Two toothed belts run along the sides of a welding robot's forearm, one on each side, and need covers. One design should serve both.

Datum: the wrist axis, on the forearm's flat side; x runs back along the arm. One pulley is at x = 0, the other at x = 159 on one side and 279 on the other. They stand 22.5 mm above the flat. Round the wrist axis lies a flange of 79 mm diameter. Each motor sits on a plate 96 x 62 mm round its pulley. On one side a plug holder, 44 x 64 mm over all and 12 high, lies at x = 283.

The flat is round at the wrist's end, with a radius of about 57 mm, but only 109 mm wide there. It narrows to 90 mm at x = 220 and 84 mm at x = 350, and it ends at x = 391. Hot spatter falls on the covers, a torch cable rubs over them, and dealers take them off to tension belts. 800 a year.

Spatter would melt plastic, and a deep rounded shape in sheet would need a press tool, so the cover is sand cast in A356 with a 4 mm wall, which thins to 3.2 mm on the dome's shoulder. It is symmetrical about its long axis, which lets one pattern serve both sides.

At the wrist it is a dome of 57 mm radius, and behind that a vault 90 mm wide that ends at x = 388, just inside the flat. It is 28 mm high, so 24 mm inside leaves 1.5 mm over the pulleys. The large radii on the crown let the cable slide and spatter fall off.

Eight M4 screws hold it, through solid bosses of 15 mm. These stand at x = -37, 88, 218 and 346, clear of the places of both motor plates. The heads are sunk to 8 mm above the rim, to keep them away from spatter and cable. At x = -37 the dome is so low that a cap screw's 4 mm head would stand more than 1 mm out of it, in the cable's way. So all eight are M4 x 16 button head screws to ISO 7380, whose heads are 2.2 mm high and stay below the crown. The rim is faced in one cut and seats on the flat. Beside the wrist axis and near x = 350 it overhangs the flat's edges by up to 2.4 mm, and bears on about 1.6 mm of its wall.

The model, in CadQuery:

```python
"""Belt cover."""

import math
import cadquery as cq

CLEAR = {2: 2.4, 2.5: 2.9, 3: 3.4, 4: 4.5, 5: 5.5, 6: 6.6, 8: 9, 10: 11, 12: 13.5, 16: 18}
DRAFT = 1.5
COVER_HEAD_R, COVER_R, COVER_L, COVER_H, COVER_WALL, COVER_SEAT = 57, 45, 343, 28, 4, 8
COVER_SCREWS = [(x, way * z) for x, z in ((-37, 33), (88, 36), (218, 36), (346, 36)) for way in (1, -1)]


def outline(corners):
    """A sketch from (x, y) corners; a third number rounds the corner."""
    points = [c[:2] for c in corners]
    shape = cq.Sketch().polygon([*points, points[0]])
    for x, y, r in (c for c in corners if len(c) > 2):
        shape = shape.reset().vertices(cq.selectors.NearestToPointSelector((x, y, 0))).fillet(r)
    return shape.reset()


def lean(height, angle=DRAFT):
    return height * math.tan(math.radians(angle))


def crown(inset):
    """The belt cover's outside, or its room: a dome over the wrist and a long vault, with 3 mm of stock under the rim at z = 0."""
    def half(r, flat):
        return [(r - inset + lean(3), -3), (r - inset - lean(8), 8 - inset / 4, 10 - inset), (flat - inset / 2, COVER_H - inset, 20 - inset)]

    def rim(r, flat):
        return outline([(0, -3), *half(r, flat), (0, COVER_H - inset)])

    vault = half(COVER_R, 25)
    head = cq.Workplane("XZ").placeSketch(rim(COVER_HEAD_R, 27)).revolve(360, (0, 0, 0), (0, 1, 0))
    end = (
        cq.Workplane("YZ", origin=(COVER_L, 0, 0))
        .placeSketch(rim(COVER_R, 25))
        .revolve(180, (0, 0, 0), (0, -1, 0))
    )
    body = (
        cq.Workplane("YZ")
        .placeSketch(outline([*vault, *((-p[0], *p[1:]) for p in vault[::-1])]))
        .extrude(COVER_L)
    )
    return head.union(body).union(end)


def belt_cover_room():
    pillars = (
        cq.Workplane("XY", origin=(0, 0, -3))
        .pushPoints(COVER_SCREWS)
        .circle(15 / 2)
        .extrude(COVER_H + 3, taper=-DRAFT)
    )
    return crown(COVER_WALL).cut(pillars)


stock = cq.Workplane("XY").rect(1000, 1000).extrude(-5)
cover = crown(0).cut(belt_cover_room()).cut(stock)
cover = (
    cover.copyWorkplane(cq.Workplane("XY", origin=(0, 0, COVER_H)))
    .pushPoints(COVER_SCREWS)
    .cboreHole(CLEAR[4], 10, COVER_H - COVER_SEAT)  # for button heads; a cap screw's would stand out of the dome
)

result = cover
```
